At the tail of each gimbal motor's shaft, one piece has to clamp the bearings' inner rings and carry the ring magnet that a position sensor reads from the side. Taking the rear bearing's face as datum, the shaft has an M8 × 0.5 thread that reaches 2.7 mm out from it, and the inner ring's face is 9 mm across, or 9.5 mm in the pan motor; the fixed outer ring beside it must not be touched. The magnet is 14 mm outside, 10 mm bore and 2.5 mm long, magnetised across, and belongs 1.1 to 3.6 mm from the datum. A cable bundle or a 5.9 mm slip ring runs through the centre. Tightening torque is 0.4 N m from the open end, and the shop needs 4,500 a year.

A nut with a seat for the magnet does both jobs in 3.6 mm of length. It is brass because brass leaves the magnet's field as it is, and because C360 turns and taps cleanly.

The nose is 9 mm across and 0.5 mm high, so it presses on the inner ring and holds the flange clear of the outer one. 0.4 N m gives about 250 N of clamp, or 30 MPa on the nose's face.

The flange, 12 mm across and 0.6 mm thick, sets the magnet's height. The seat in front is 9.95 mm, which leaves 0.05 mm for adhesive in the magnet's bore. The thread runs right through, so the cables or the slip ring pass. A driver slot 1.5 mm wide and 0.6 mm deep is milled across the open end; it is shallower than the 0.9 mm by which the shaft ends inside the nut, so the driver never meets the shaft.

The model, in build123d:

```python
"""Magnet holder. The bearings' nut, with the encoder magnet's seat; its nose bears on the inner ring alone.
z runs from the open end, at 0, to the nose, which meets the rear bearing's face at 3.6."""

from build123d import *

BOND = 0.05
LEAD_IN, EDGE = 0.3, 0.2
JOURNAL = 8
COLLAR_D = 9
NUT_SLOT = (1.5, 0.6)
ENCODER, ENCODER_T, HOLDER_FLANGE, HOLDER_NOSE = (14, 10), 2.5, 0.6, 0.5  # ring magnet: outside and bore
HOLDER_H = ENCODER_T + HOLDER_FLANGE + HOLDER_NOSE
BOTTOM = (Align.CENTER, Align.CENTER, Align.MIN)


def turned(*profile):
    """A solid of revolution about z through (radius, z) points."""
    with BuildPart() as body:
        with BuildSketch(Plane.XZ):
            Polygon(*profile, align=None)
        revolve(axis=Axis.Z)
    return body.part


def lead_in(d, size=LEAD_IN):
    """The chamfer at the mouth of a bore that runs from z = 0 down."""
    return turned((0, 0), (d / 2 + size, 0), (d / 2, -size), (0, -size))


def holder_profile():
    seat, flange = (ENCODER[1] - BOND) / 2, ENCODER[1] / 2 + 1
    back = HOLDER_H - HOLDER_NOSE
    return [(COLLAR_D / 2, HOLDER_H), (COLLAR_D / 2, back), (flange, back), (flange, ENCODER_T), (seat, ENCODER_T), (seat, EDGE), (seat - EDGE, 0)]


with BuildPart() as holder:
    add(turned((0, HOLDER_H), *holder_profile(), (0, 0)))
    Hole(JOURNAL / 2)
    add(Pos(0, 0, HOLDER_H) * lead_in(JOURNAL, EDGE), mode=Mode.SUBTRACT)
    Box(ENCODER[0], *NUT_SLOT, align=BOTTOM, mode=Mode.SUBTRACT)

result = holder.part
```
